A belt drive lies on the deck of a glue dispenser, and the work table travels above it. This part keeps spilt glue off the drive. Heights are above the deck, widths from the drive's centre line.
- Upright end plates stand at both ends, 512 apart. Each offers two M3 screws at ±59.5, height 34.
- The moving saddle fills the space up to height 35 within ±47.5. Beyond that its arms reach outward between heights 21 and 29.
- The table's cheeks pass at ±66, and its underside at 43.
- Nothing can support the part between its ends, as the saddle runs the whole way.
- A hand may press on it with 30 N without making it touch the saddle.
- 300 a year.

The saddle passes underneath along the whole run, so the cover must span 512 mm from end to end. It is an extrusion in 6063-T6, sawn to length, with M3 threads 7 mm deep in its ends.

The top is 2.2 mm thick. Along each edge runs a bar 8 mm wide that reaches down to height 30. These bars stiffen the span, hold the end threads and lead spilt glue down at the edges, away from rails and belt. The section has about 2,900 mm⁴, so 30 N at mid-span bends it by 30 x 512³ / (48 x 69,000 x 2,900) = 0.4 mm. The gap to the saddle's arms is 1 mm, and over its middle 2.8 mm.

At 127 mm wide and 40 mm high, it clears the cheeks by 2.5 mm and the table by 3 mm.

The part in OpenSCAD (millimetres):

```openscad
// Y cover.

$fn = 96;
eps = 0.01;

SCREW = 3;
PITCH = 0.5;  // ISO 261 coarse
THREAD = 7;
Y_START = -244;
Y_END = 268;
Y_W = 127;
Y_H = 40;
Y_COVER_PORT = [59.5, 34];

function arc(centre, r, from, to, steps = 24) =
    [for (i = [0:steps]) let (a = from + (to - from) * i / steps)
        centre + r * [cos(a), sin(a)]];

function symmetric(half) =
    concat(half, [for (i = [len(half) - 1:-1:0]) [-half[i].x, half[i].y]]);

// A tapped hole, up from its mouth; a blind one is drilled two pitches deeper than its thread.
// Threads stand at their major diameter.
module tapped() {
    d = SCREW - PITCH;
    depth = THREAD + 2 * PITCH;
    rotate_extrude()
        polygon([
            [0, -eps], [SCREW / 2, -eps], [SCREW / 2, THREAD],
            [d / 2, THREAD], [d / 2, depth], [0, depth + 0.3 * d]
        ]);
}

// A profile along x, from its section in y and z.
module length_of(start, end) {
    translate([start, 0, 0])
        rotate([90, 0, 90])
            linear_extrude(end - start)
                children();
}

module y_cover_section() {
    edge = Y_W / 2;
    low = Y_COVER_PORT.y - 4;
    inner = edge - 8;
    roof = Y_H - 2.2;
    polygon(symmetric(concat(
        arc([edge - 2, Y_H - 2], 2, 90, 0),
        [[edge, low]],
        arc([inner + 1, low + 1], 1, 270, 180),
        arc([inner - 1, roof - 1], 1, 0, 90)
    )));
}

difference() {
    length_of(Y_START, Y_END) y_cover_section();
    for (y = [-Y_COVER_PORT.x, Y_COVER_PORT.x]) {
        translate([Y_START, y, Y_COVER_PORT.y]) rotate([0, 90, 0]) tapped();
        translate([Y_END, y, Y_COVER_PORT.y]) rotate([0, -90, 0]) tapped();
    }
}
```
